Two of these, face to face, form the magnetic circuit of a 30 W flyback transformer, which stores its energy in the core for each pulse.

- Primary: 56 turns, about 630 µH, 1.5 A peak, 65 kHz
- Flux density below 0.3 T, so that the hot core does not saturate
- Bobbin, measured from the coil's axis and the joint between the halves: round bore of 10 mm; cheeks 21.6 mm across, with outer faces 10.5 mm from the joint
- Windings: 19.8 mm across
- The bobbin's pin bars support the core 4.8 mm below the axis
- Cabinet at 50 °C, no fan
- Both halves are to be the same part: 400,000 a year

At 65 kHz solid metal would lose too much to eddy currents, so the core is MnZn ferrite, pressed, sintered and ground. The shape has no undercut in the pressing direction. It follows the ETD29 size of IEC 63093.

The round centre leg is 9.5 mm, or 71 mm². Its peak flux density is 630 µH x 1.5 A / (56 x 71 mm²) = 0.24 T. An 8 mm leg would reach 0.34 T, over the limit. The two outer legs have about 75 mm² together, so the centre leg sets the limit.

The energy sits in an air gap. Each centre leg is ground 0.25 mm short, which makes 0.5 mm for the pair and keeps both halves alike. The gap alone gives 4π x 10⁻⁷ x 56² x 71 mm² / 0.5 mm = 0.56 mH, and the field that bulges round it adds the rest. The outer legs are ground flat to close without a gap.

The window is 22.7 mm across and 11 mm deep, 0.5 mm clear of each cheek.

The part in OpenSCAD (millimetres):

```openscad
// Core half. Stands on its back; the centre leg is short by half the air gap.

$fn = 96;

core_w = 29.8;
core_h = 15.8;
core_t = 9.6;
core_leg = 9.5;
core_window = 22.7;
core_window_h = 11;
air_gap = 0.5;

eps = 0.01;

back = core_h - core_window_h;

module core() {
    difference() {
        translate([-core_w / 2, -core_t / 2, 0])
            cube([core_w, core_t, core_h]);
        translate([0, 0, back])
            cylinder(d = core_window, h = core_window_h + eps);
    }

    // centre leg, rooted in the back
    translate([0, 0, back - eps])
        cylinder(d = core_leg, h = core_window_h - air_gap / 2 + eps);
}

core();
```
